A toy robot's head needs a front frame that carries its lit window. Datum: middle of the window, in the front plane; y up, z outward.

- Window pane 54.2 × 61.1 mm, flush in front; its flange reaches 1.1 mm further all round, with its front at z = −1.8.
- A light mask behind it is held by four 2.3 × 7 mm tapping screws at (±24.6, −28.2) and (±24.3, 24.6), through ears lying at z = −6.3 to −8.9.
- Microphone in a soft sleeve, 6 mm across and 3.2 mm long, at (0, −35.8).
- Two rear shells meet the frame at z = −6.5, each with a step 1.35 mm deep inside a 0.96 mm lip. The lower has upright 2.6 mm pins at x = ±32.2, z = −13.5, rising from y = −8. The upper takes a 2.3 mm screw from below at x = 0, y = 34, z = −17.2.
- Ear stems, 6.2 × 5.4 mm, leave sideways at y = 37.4, centred on the rear seam, with 9.4 × 8.6 mm flanges inside, 0.8 mm lower, from x = ±8.1 to ±11.5.
- The pane is pulled with 90 N and pushed with 50 N. An ear is pulled outward with 90 N.

The frame has to hold pane, microphone and ears, and lock to two shells without visible screws. It is an ABS moulding, 74.6 × 84.6 mm, with a 1.8 mm front and 2.1 mm sides.

The pane goes in from behind, so a 90 N pull presses its flange against the front wall. The mask's screws enter 4.4 mm bosses and take the push: 50 / 4 = 12.5 N each.

Two lugs at the sides reach back to z = −17 and drop over the pins through 2.8 mm holes. A third lug at the crown takes the screw. All three holes run up and down, so one slide forms them.

A tongue 1 mm thick and 1.2 mm high laps the rear shells, and stops at the ears. Each ear's stem and flange lie half in this frame, so they are trapped when the head closes. A 90 N pull on an ear puts 45 N on about 15 mm² of its seat here: 3 MPa, which ABS bears easily. The microphone's pocket, behind a 4.6 × 1.8 mm slot, is 5.9 mm across at its floor, 0.1 mm tight on the sleeve; its draft opens it to 6.0 mm at the mouth, where it no longer grips.

CAD program (CadQuery, mm):

```python
"""Face shell. The top and the jaw are the upper and the lower rear shell."""

import math
from itertools import accumulate
import cadquery as cq

WALL, DRAFT, BOSS_DRAFT = 1.8, 0.6, 1
TONGUE_H = 1.2
SCREW_L = 7
PILOT = 1.9
PILOT_DRAFT = 0.7
CLEAR = 2.5
BOSS = 4.4
SCREW_ROOM = 0.55
SIDES = (1, -1)  # left, right
HEAD_SEAM, HEAD_SPLIT = -6.5, -8  # the face shell's seam; the seam between top and jaw
HEAD_RIM = [(0, -41.4), (11, -41.2), (21.5, -38.7), (30, -31.5), (35.3, -21), (37.3, -8), (36.6, 3), (35.2, 13), (33.3, 21.5), (29.6, 27.4), (23.8, 30), (18.6, 31.1), (15.3, 32.9), (14.3, 37), (13.9, 40.6), (11.6, 42.8), (6, 43.2), (0, 43.2)]
HEAD_FLAT = [(0, -38), (10, -37.8), (19, -35.2), (26, -29.2), (30, -19.5), (31.3, -8), (30.8, 2.5), (30, 12), (29, 20), (26.3, 25.4), (21.6, 28.5), (17, 30.4), (13.6, 32.6), (12.2, 36), (11.4, 38.6), (9.4, 40.3), (5, 40.7), (0, 40.7)]
HEAD_WALL = 2.1
HEAD_TONGUE = 1.06
LENS = [(0, -30.6), (7, -30.6), (12, -30.2), (16.6, -28.7), (21.3, -25.3), (24.7, -20.8), (26.7, -15.4), (27.2, -8), (27, 0), (25.9, 9.4), (23.2, 19.4), (20, 23.9), (15.8, 27.4), (10.8, 29.7), (5.4, 30.6), (0, 30.7)]
MIC_AT, MIC_SLOT = (0, -35.8), (4.6, 1.8)
BOOT_D = 6
BOOT_H = 3.2
BAFFLE_EAR = -6.3
BAFFLE_EAR_T = 2.6
BAFFLE_SCREWS = [(s * x, y) for s in SIDES for x, y in [(24.6, -28.2), (24.3, 24.6)]]
LUG_X, LUG_T, LUG_END, LUG_PIN, LUG_PIN_D = (29.5, 34.9), 2.6, 17, (32.2, 13.5), 2.6
CROWN_SCREW, CROWN_LUG, CROWN_LUG_T = (0, 17.2), 42, 1.7  # ties the face shell to the top between the ears; the lug's upper face above the seam
EAR_ROOT = (14.9, 37.4)
EAR_STEM = (3.1, 2.7)
EAR_GRIP = 3.4
EAR_FLANGE, EAR_FLANGE_T = (4.7, 4.3, -0.8), 3.4  # half height, half thickness, rise


def post(at, d, root, tip, draft=BOSS_DRAFT):
    """A boss or core pin along Z that is d across at its tip."""
    high = abs(tip - root)
    return cq.Solid.makeCone(d / 2 + high * math.tan(math.radians(draft)), d / 2, high, cq.Vector(*at, root), cq.Vector(0, 0, math.copysign(1, tip - root)))


def rib(x0, x1, y0, y1, root, tip):
    """A rib, pad or pocket along Z that has these sizes at its tip."""
    wide, deep = abs(x1 - x0), abs(y1 - y0)
    grown = 2 * abs(tip - root) * math.tan(math.radians(DRAFT))
    return (
        cq.Workplane("XY", origin=((x0 + x1) / 2, (y0 + y1) / 2, root))
        .rect(wide + grown, deep + grown)
        .workplane(offset=tip - root)
        .rect(wide, deep)
        .loft(ruled=True)
    )


def blend(a, b, share):
    return [(p[0] + (q[0] - p[0]) * share, p[1] + (q[1] - p[1]) * share) for p, q in zip(a, b)]


def spots(half, inset=0.0, like=None):
    """The points of a symmetric outline, moved in by inset, and their distances along it."""
    points, like = ([cq.Vector(x, y, 0) for x, y in h + [(-x, y) for x, y in h[-2:0:-1]]] for h in (half, like or half))
    steps = [0.0, *accumulate((b - a).Length for a, b in zip(like, like[1:] + like[:1]))]
    curve = cq.Edge.makeSpline(points, periodic=True, parameters=steps)
    ways = [curve.tangentAt(s, mode="parameter") for s in steps[:-1]]
    return [p + cq.Vector(-t.y, t.x, 0) * inset for p, t in zip(points, ways)], steps


def ring(half, z, inset=0.0, like=None):
    points, steps = spots(half, inset, like)
    return cq.Wire.assembleEdges([cq.Edge.makeSpline([p + cq.Vector(0, 0, z) for p in points], periodic=True, parameters=steps)])


def dome(rim, top, z0, z1, inset=0.0, full=2.0):
    """A cushion that rounds over from its rim to a flat top."""
    turns = [math.radians(10 * k) for k in range(9)]
    rises, pulls = ([f(t) ** (2 / full) for t in turns] for f in (math.sin, math.cos))
    shares = [(r / rises[-1], (1 - p) / (1 - pulls[-1])) for r, p in zip(rises, pulls)]
    return cq.Solid.makeLoft([ring(blend(rim, top, 0.08 * r + 0.92 * p), z0 + (z1 - z0) * r, inset, rim) for r, p in shares])


def face_skin(inset=0.0):
    return cq.Workplane(obj=dome(HEAD_RIM, HEAD_FLAT, HEAD_SEAM, -min(inset, WALL), inset, 2.15))


# the room inside, less pads and bosses
room = face_skin(HEAD_WALL)
for s in SIDES:
    # seats for the ears' flanges inside the crown
    room = room.cut(rib(s * (EAR_ROOT[0] - EAR_GRIP + 0.15), s * (EAR_ROOT[0] + 3), EAR_ROOT[1] - 6, EAR_ROOT[1] + 7, 1, HEAD_SEAM - 1))
for at in BAFFLE_SCREWS:
    room = room.cut(cq.Workplane(obj=post(at, BOSS, 0, BAFFLE_EAR)))
room = room.cut(cq.Workplane(obj=post(MIC_AT, BOOT_D + 1.7, 0, -WALL - BOOT_H)))
for s in SIDES:
    room = room.cut(rib(s * LUG_X[0], s * 40, HEAD_SPLIT, HEAD_SPLIT + LUG_T, 0, HEAD_SEAM - 1))

shell = face_skin().cut(room)

# tongue
tongue = cq.Solid.extrudeLinear(
    ring(HEAD_RIM, HEAD_SEAM, HEAD_TONGUE),
    [ring(HEAD_RIM, HEAD_SEAM, HEAD_WALL - 0.04)],
    cq.Vector(0, 0, -TONGUE_H),
)
shell = shell.union(cq.Workplane(obj=tongue))

# lugs that the jaw's pins lock
for s in SIDES:
    shell = shell.union(rib(s * (LUG_X[0] + 0.12), s * LUG_X[1], HEAD_SPLIT + 0.12, HEAD_SPLIT + LUG_T - 0.12, HEAD_SEAM, -LUG_END))
shell = shell.cut(
    cq.Workplane("XZ", origin=(0, HEAD_SPLIT - 1, 0))
    .pushPoints([(s * LUG_PIN[0], -LUG_PIN[1]) for s in SIDES])
    .circle((LUG_PIN_D + 0.2) / 2)
    .extrude(-(LUG_T + 2))
)

# lug for the crown's screw
lug_top = HEAD_SPLIT + CROWN_LUG
shell = shell.union(rib(-4, 4, lug_top - CROWN_LUG_T + 0.04, lug_top - 0.06, -1, -CROWN_SCREW[1] - 3.6))
shell = shell.cut(
    cq.Workplane("XZ", origin=(CROWN_SCREW[0], lug_top - CROWN_LUG_T - 1, -CROWN_SCREW[1]))
    .circle(CLEAR / 2)
    .extrude(-(CROWN_LUG_T + 1.5))
)

# window
window = cq.Solid.extrudeLinear(ring(LENS, -WALL - 0.1), [], cq.Vector(0, 0, WALL + 1.1))
shell = shell.cut(cq.Workplane(obj=window))

# the microphone's pocket and slot
shell = shell.cut(cq.Workplane(obj=post(MIC_AT, BOOT_D - 0.1, HEAD_SEAM, -WALL)))
shell = shell.cut(cq.Workplane("XY", origin=(*MIC_AT, 0)).slot2D(*MIC_SLOT).extrude(WALL + 0.5, both=True))

# the tapping screws' cored holes with their lead-ins
pilot_floor = BAFFLE_EAR - BAFFLE_EAR_T + SCREW_L + SCREW_ROOM
pilot_tip = PILOT - 2 * (pilot_floor - BAFFLE_EAR) * math.tan(math.radians(PILOT_DRAFT))
for at in BAFFLE_SCREWS:
    shell = shell.cut(cq.Workplane(obj=post(at, pilot_tip, BAFFLE_EAR, pilot_floor, PILOT_DRAFT)))
    shell = shell.cut(cq.Workplane(obj=post(at, PILOT - 0.2, BAFFLE_EAR - 0.1, BAFFLE_EAR + 0.4, 45)))

# room for the ears' stems and flanges, half in the face shell and half in the top
ear_start = EAR_ROOT[0] - EAR_GRIP - EAR_FLANGE_T - 0.1
for s in SIDES:
    flange = (
        cq.Workplane("YZ", origin=(s * ear_start, EAR_ROOT[1] + EAR_FLANGE[2], HEAD_SEAM))
        .ellipse(EAR_FLANGE[0] + 0.02, EAR_FLANGE[1] + 0.02)
        .extrude(s * (EAR_FLANGE_T + 0.15))
    )
    # the stem's flats keep the ear from turning
    stem = (
        cq.Workplane("XY", origin=(s * (ear_start + 4.5), EAR_ROOT[1], HEAD_SEAM))
        .box(9, 2 * (EAR_STEM[0] + 0.02), 2 * (EAR_STEM[1] + 0.02))
        .edges("|X")
        .fillet(1.2)
    )
    shell = shell.cut(flange).cut(stem)

# where the face shell's tongue stops for the ears, and the top keeps its full wall
gap_half = EAR_STEM[0] + 0.8
shell = shell.cut(
    cq.Workplane("XY", origin=(0, EAR_ROOT[1] - 1, HEAD_SEAM - 2))
    .pushPoints([(s * 14, 0) for s in SIDES])
    .rect(12, 2 * gap_half + 2)
    .extrude(2)
)

result = shell
```
